A ball screw of 16 mm diameter and 5 mm lead moves a block in a satellite. At each end of travel a pin turning with the screw must be caught by a piece on the block, so that rotation stops and the nut never wedges. Design that piece; we need 16 a year.

Datum: the seat on the block, square to the screw's axis; z points away from the block, y up. Four M5 screws lie at (±20.9, ±14.6). The pin is 8 mm thick, on a radius of 19, with a 0.8 mm chamfer at its tip. It must come to rest 45 degrees anticlockwise from +y, seen from +z, arriving clockwise. Its tip is then at z 16.35; one turn earlier it was at 21.35. The timing of the screw's keyseats can shift both heights together by 0.4 mm either way.

The blow is estimated at 8 N m. Room: 34 mm to each side of the axis, 30 above and 38 below, with the two upper corners cut off by 14 mm at 45 degrees. It runs in vacuum, without grease.

The dog has to be taller than 16.35 and lower than about 20.5 mm, as the pin sinks in crossing it. Its top is at 19: the pin overlaps it by 2.65 mm at the end and clears it a turn earlier. With the keyseats' 0.4 mm against it, about 2.2 mm of overlap or 1 mm of clearance is left. Dog and plate are milled in one piece from 420 stainless steel and hardened to 52 HRC.

The plate is 10 mm thick. With 5 mm screw heads on top it reaches z 15, which stays 1.35 mm below the pin's tip, or 0.9 mm at the least. Its outline of 54 × 52 mm has 8 mm corner chamfers, which pass the room's cut corners by 3.5 mm, and a 20 mm hole lets the screw through.

At radius 19 the blow is 8 / 0.019 = 420 N, on about 1.85 mm of full pin. On a flat flank that gives a contact stress near 1,430 MPa. A hollow of 5 mm radius, 1.5 mm deep, cradles the pin and brings it down to about 640 MPa. With the tip 0.4 mm higher, 1.45 mm of full pin bears and the stress is about 720 MPa. A 0.5 mm fillet eases the dog's root.

The model, in OpenSCAD:

```openscad
// Stop plate.

$fn = 96;

eps = 0.01;

SIDES = [-1, 1];
CLEAR_5 = 5.5;
NUT_HOLES = [for (i = SIDES, j = SIDES) [i * 51 / 2 * cos(35), j * 51 / 2 * sin(35)]];
PIN_D = 8;
PIN_R = 19;
DOG_ANGLE = 45;
DOG_H = 9;
DOG_INNER = 14;
DOG_OUTER = 25;
DOG_BACK = 2;
DOG_ROOT = 0.5;
DOG_EDGE = 0.5;
// the flank cradles the pin, which spreads the blow
DOG_HOLLOW_R = 5;
DOG_HOLLOW_DEPTH = 1.5;
STOP_W = 54;
STOP_H = 52;
STOP_T = 10;
STOP_R = 8;
SCREW_WAY_D = 20;

function turned(p, a) = [p.x * cos(a) - p.y * sin(a), p.x * sin(a) + p.y * cos(a)];

function arc(centre, r, from, to, n = 12) =
    [for (i = [0 : n]) let (a = from + (to - from) * i / n) centre + r * [cos(a), sin(a)]];

// Unit normal to the right of the way from p to q.
function normal(p, q) = let (d = q - p) [d.y, -d.x] / norm(d);

// The corner q between p and s, rounded to r and then moved out.
function corner(p, q, s, r, out) =
    let (m = normal(p, q), n = normal(q, s), a = atan2(m.y, m.x))
    arc(q - r * (m + n) / (1 + m * n), r + out, a, a + acos(m * n));

// The floor of the hollow in its flank lies half a pin beside the radius at which the pin comes to rest.
function dog(out = 0) =
    let (
        flank_x = PIN_D / 2 - DOG_HOLLOW_DEPTH,
        a = turned([flank_x, DOG_INNER], DOG_ANGLE),
        b = [DOG_BACK, DOG_INNER],
        c = [DOG_BACK, DOG_OUTER],
        d = turned([flank_x, DOG_OUTER], DOG_ANGLE),
        hollow_x = PIN_D / 2 - DOG_HOLLOW_R,
        // from the centre of the hollow to those of its rounded edges
        dx = flank_x + DOG_EDGE - hollow_x,
        dy = sqrt(pow(DOG_HOLLOW_R + DOG_EDGE, 2) - dx * dx),
        lip = atan2(dy, dx),
        hollow = arc(turned([hollow_x, PIN_R], DOG_ANGLE), DOG_HOLLOW_R - out,
                     DOG_ANGLE + lip, DOG_ANGLE - lip, 24)
    )
    concat(
        corner(d, a, b, DOG_EDGE, out),
        corner(a, b, c, DOG_EDGE, out),
        corner(b, c, d, DOG_EDGE, out),
        corner(c, d, a, DOG_EDGE, out),
        arc(turned([hollow_x + dx, PIN_R + dy], DOG_ANGLE), DOG_EDGE + out,
            DOG_ANGLE + 180, DOG_ANGLE + 180 + lip),
        [for (i = [1 : len(hollow) - 2]) hollow[i]],
        arc(turned([hollow_x + dx, PIN_R - dy], DOG_ANGLE), DOG_EDGE + out,
            DOG_ANGLE + 180 - lip, DOG_ANGLE + 180)
    );

module stop_outline() {
    hull() {
        square([STOP_W - 2 * STOP_R, STOP_H], center = true);
        square([STOP_W, STOP_H - 2 * STOP_R], center = true);
    }
}

// The dog with the fillet at its root, from the middle of the plate up.
module dog_body() {
    steps = 12;
    // [distance outside the outline, z]
    levels = concat(
        [[DOG_ROOT, STOP_T / 2]],
        [for (i = [0 : steps]) let (a = 90 * i / steps)
            [DOG_ROOT * (1 - sin(a)), STOP_T + DOG_ROOT * (1 - cos(a))]],
        [[0, STOP_T + DOG_H]]
    );
    n = len(dog());
    top = (len(levels) - 1) * n;
    // the whole outline is in sight from here, so both ends are fans of triangles
    middle = turned([PIN_D, PIN_R], DOG_ANGLE);
    low_middle = top + n;
    high_middle = low_middle + 1;
    polyhedron(
        points = concat(
            [for (l = levels) for (p = dog(l[0])) [p.x, p.y, l[1]]],
            [[middle.x, middle.y, STOP_T / 2], [middle.x, middle.y, STOP_T + DOG_H]]
        ),
        faces = concat(
            [for (i = [0 : n - 1]) [i, (i + 1) % n, low_middle]],
            [for (k = [0 : len(levels) - 2], i = [0 : n - 1])
                [k * n + i, (k + 1) * n + i, (k + 1) * n + (i + 1) % n]],
            [for (k = [0 : len(levels) - 2], i = [0 : n - 1])
                [k * n + i, (k + 1) * n + (i + 1) % n, k * n + (i + 1) % n]],
            [for (i = [0 : n - 1]) [top + (i + 1) % n, top + i, high_middle]]
        ),
        convexity = 4
    );
}

// A hole through the plate.
module hole(d) {
    translate([0, 0, -eps])
        cylinder(d = d, h = STOP_T + 2 * eps);
}

difference() {
    union() {
        linear_extrude(STOP_T) stop_outline();
        dog_body();
    }
    hole(SCREW_WAY_D);
    for (p = NUT_HOLES)
        translate(p) hole(CLEAR_5);
}
```
